A white ceramic washbasin has an overflow hole in the bowl's rear wall, and its fired edge is rough and in plain sight. We need a trim for it, 4,000 a year, to match the chromed waste.

The hole is 22 across, give or take what firing does, and goes square through about 11 of ceramic into a water duct 10 deep. Nothing may stand in the duct. The hole's centre is 35 below the brim. With the plug shut and the tap left on, up to 6.3 L/min must get away through it before the bowl runs over.

It meets soap, cleaning agents and warm water, and is wiped daily. It must go in from the bowl's side, since nobody can reach behind.

Flow sets the bore. With 35 of head, an 18 hole passes 0.6 x 254 mm² x √(2 x 9.81 x 0.035), or about 7.6 L/min, against the 6.3 needed. That isn't a wide margin, so the sleeve's wall must stay thin.

I mould it in ABS and chrome it: ABS plates well and doesn't rust. The sleeve is 21 across in the 22 hole. The gap takes up the ceramic's scatter and is filled with silicone, which also holds the ring, so no clips are needed behind. It is 10 long and ends about 1 short of the duct.

The flange is 28 across and 2 thick, and covers the rough edge by 3 all round. Its outer edge is rounded to 1.5 for wiping. All walls have 1° of draft and there is no undercut, so a plain two-part mould does. The sleeve thins from 1.5 to about 1.1 at its tip.

The model, in FreeCAD:

```python
"""Overflow ring."""

import math
import FreeCAD as App
import Part
from FreeCAD import Vector

OVERFLOW_D = 28
OVERFLOW_BORE = 18
OVERFLOW_T = 2
OVERFLOW_HOLE = 22
OVERFLOW_L = 10
DIE_DRAFT = 1


def turned(*profile):
    """A round piece from its half section: (diameter, z) corners."""
    points = [Vector(d / 2, 0, z) for d, z in profile]
    face = Part.Face(Part.makePolygon(points + points[:1]))
    return face.revolve(Vector(0, 0, 0), Vector(0, 0, 1), 360)


def round_edges(shape, d, z):
    """The circular edges of diameter d at height z."""
    return [
        e
        for e in shape.Edges
        if isinstance(e.Curve, Part.Circle)
        and abs(e.Curve.Radius - d / 2) < 0.01
        and abs(e.Curve.Center.z - z) < 0.01
    ]


lean, sleeve = 2 * math.tan(math.radians(DIE_DRAFT)), OVERFLOW_HOLE - 1  # room for silicone
trim = turned(
    (OVERFLOW_BORE, OVERFLOW_T),
    (OVERFLOW_D - lean * OVERFLOW_T, OVERFLOW_T),
    (OVERFLOW_D, 0),
    (sleeve, 0),
    (sleeve - lean * OVERFLOW_L, -OVERFLOW_L),
    (OVERFLOW_BORE + lean * (OVERFLOW_L + OVERFLOW_T), -OVERFLOW_L),
)
trim = trim.makeFillet(0.5, round_edges(trim, sleeve, 0))
trim = trim.makeFillet(1.5, round_edges(trim, OVERFLOW_D - lean * OVERFLOW_T, OVERFLOW_T))

result = trim
Part.show(result)
```
